Beneath a robot's base plate lie three motors with gearboxes. Each needs a smooth white hood that keeps dust and fingers off and wipes clean; 144 a year, with simple tooling only.

Datum: the drive's axis, distances along it from the robot arm's middle.
- The plate's underside is 80 mm above the axis.
- The gearbox flange, 118 mm across, sits at 54 to 61 mm. The motor is 90 mm square with corners on a 118 mm circle and ends at 345 mm.
- At 54 mm a bracket has a recess at least 6 mm deep for the hood's edge: a half circle of 68.4 mm radius below the axis, its sides opening upward by 3° each.
- At the far end a steel tab hangs from the plate. Its outer face is at 391.7 mm at the plate and leans 3° toward the motor. It has an M5 thread 22 mm down.
- One screw should release the hood, without touching the drive.

ABS sheet of 6 mm, thermoformed, suits 144 hoods a year: it needs one simple tool and comes out white and smooth. The drawn wall is taken as 2 mm.

The shape is a trough, open to the plate. Its outer radius of 68 mm leaves 0.4 mm in the bracket's recess and about 7 mm inside to the motor's corners. The sides open by 3°, which matches the recess and also lets the part leave the tool. The underside swells by 38 mm toward the far end, and the hood closes there in a round nose.

One end must stay open for the gearbox, and an open end is awkward to form. So two hoods are formed end to end as one closed bowl, then cut apart. The bowl's opening of 0.095 m² is drawn out to 0.29 m², 3.1 times as much, so the 6 mm sheet leaves 1.9 mm on average. The tool is hollow and sets the outside, which has to fit the recess. At 186 mm the bowl is deeper than its width of 148 mm, so a plug must push the hot sheet down ahead of the vacuum, or the bottom comes out much too thin.

The open edge slips into the recess, and a single M5 screw in the nose pulls against the tab. To remove the hood, take out that screw, slide it along the axis and lower it. The top edge stops 0.4 mm short of the plate.

The model, in build123d:

```python
"""Drive cover. z runs along the drive's axis (the shoulder axis) from the arm's middle toward the motor, and y points up to the plate; so UP lies along the axis and FRONT points down."""

import math
from collections import namedtuple
from build123d import *

SHOULDER_Z = 1720
BASE_Z = 1800
BASE_ABOVE = BASE_Z - SHOULDER_Z
BRACKET_TO = 54
COVER_R, COVER_WALL, COVER_DRAFT, COVER_PLAY = 68, 2, 3, 0.4
COVER_BULGE, BULGE_FROM, COVER_ROUND = 38, 160, 320
COVER_SCREW_DROP = 22
CLIP_GAP = 0.5
PITCH = {3: 0.5, 4: 0.7, 5: 0.8, 6: 1, 8: 1.25, 10: 1.5, 12: 1.75, 16: 2, 24: 3}
CLEAR = {3: 3.4, 4: 4.5, 5: 5.5, 6: 6.6, 8: 9, 10: 11, 12: 13.5, 16: 17.5}
UP = (0, 0, 1)
FRONT = (0, -1, 0)
Bore = namedtuple("Bore", "at along d depth kind blind", defaults=("drill", False))


def tan(degrees):
    return math.tan(math.radians(degrees))


def core_size(bore):
    """The drill that goes before the tap or the reamer."""
    return {"tap": round(bore.d - PITCH.get(bore.d, 1.5) + 0.01, 1), "ream": bore.d - (0.2 if bore.d <= 13 else 0.5), "drill": bore.d}[bore.kind]


def core_depth(bore):
    """How deep the drill's full diameter goes in a blind hole."""
    return bore.depth + {"tap": 3 * PITCH.get(bore.d, 1.5), "ream": 0.5, "drill": 0}[bore.kind]


def drill(bores):
    """Takes the holes out of the part that is being built."""
    cuts = []
    for bore in bores:
        mouth = Plane(bore.at, z_dir=bore.along)
        cuts.append(Solid.make_cylinder(bore.d / 2, bore.depth, mouth))
        if bore.blind:
            r, deep = core_size(bore) / 2, core_depth(bore)
            if deep > bore.depth:
                cuts.append(Solid.make_cylinder(r, deep - bore.depth, mouth.offset(bore.depth)))
            cuts.append(Solid.make_cone(r, 0, 0.6 * r, mouth.offset(deep)))
    add(cuts, mode=Mode.SUBTRACT)


def pad(outline, z0, z1, mode=Mode.ADD):
    """Extrudes a sketch from z0 to z1 in the part that is being built."""
    extrude(Pos(0, 0, z0) * outline, z1 - z0, dir=UP, mode=mode)


CLIP_Z = COVER_ROUND + COVER_R - COVER_WALL + (BASE_ABOVE + COVER_BULGE) * tan(COVER_DRAFT) - CLIP_GAP


def trough(radius, drop=0, draft=COVER_DRAFT, top=BASE_ABOVE):
    """A U about the shoulder axis, sunk by drop and open to the base plate."""
    side = radius + (top + drop) * tan(draft)
    with BuildSketch() as outline:
        with BuildLine():
            ThreePointArc((-radius, -drop), (0, -drop - radius), (radius, -drop))
            Polyline((radius, -drop), (side, top), (-side, top), (-radius, -drop))
        make_face()
    return outline.sketch


def cover_body(radius, start=BRACKET_TO, top=BASE_ABOVE):
    """The cover's shape: a trough that swells under the motor and ends in a round nose."""
    stations = [BULGE_FROM + (COVER_ROUND - BULGE_FROM) * k / 8 for k in range(9)]
    drops = [COVER_BULGE * (1 - math.cos(math.pi * k / 8)) / 2 for k in range(9)]
    with BuildPart() as shape:
        pad(trough(radius, top=top), start, BULGE_FROM)
        loft([Pos(0, 0, z) * trough(radius, drop, top=top) for z, drop in zip(stations, drops)])
        with BuildSketch(Plane.XY.offset(COVER_ROUND)):
            add(trough(radius, COVER_BULGE, top=top))
            split(bisect_by=Plane.YZ)
        revolve(axis=Axis((0, 0, COVER_ROUND), FRONT), revolution_arc=180)
    return shape.part


COVER_SCREW = Pos(0, BASE_ABOVE, CLIP_Z) * Rot(COVER_DRAFT, 0, 0) * Pos(0, -COVER_SCREW_DROP, CLIP_GAP + COVER_WALL)
COVER_BORES = [Bore(tuple((COVER_SCREW * Pos(0, 0, 1)).position), tuple(-Plane(COVER_SCREW).z_dir), CLEAR[5], COVER_WALL + 2)]

with BuildPart() as cover:
    add(cover_body(COVER_R, BRACKET_TO + COVER_PLAY, BASE_ABOVE - COVER_PLAY))
    add(cover_body(COVER_R - COVER_WALL, BRACKET_TO - 1, BASE_ABOVE + 1), mode=Mode.SUBTRACT)
    drill(COVER_BORES)

result = cover.part
```
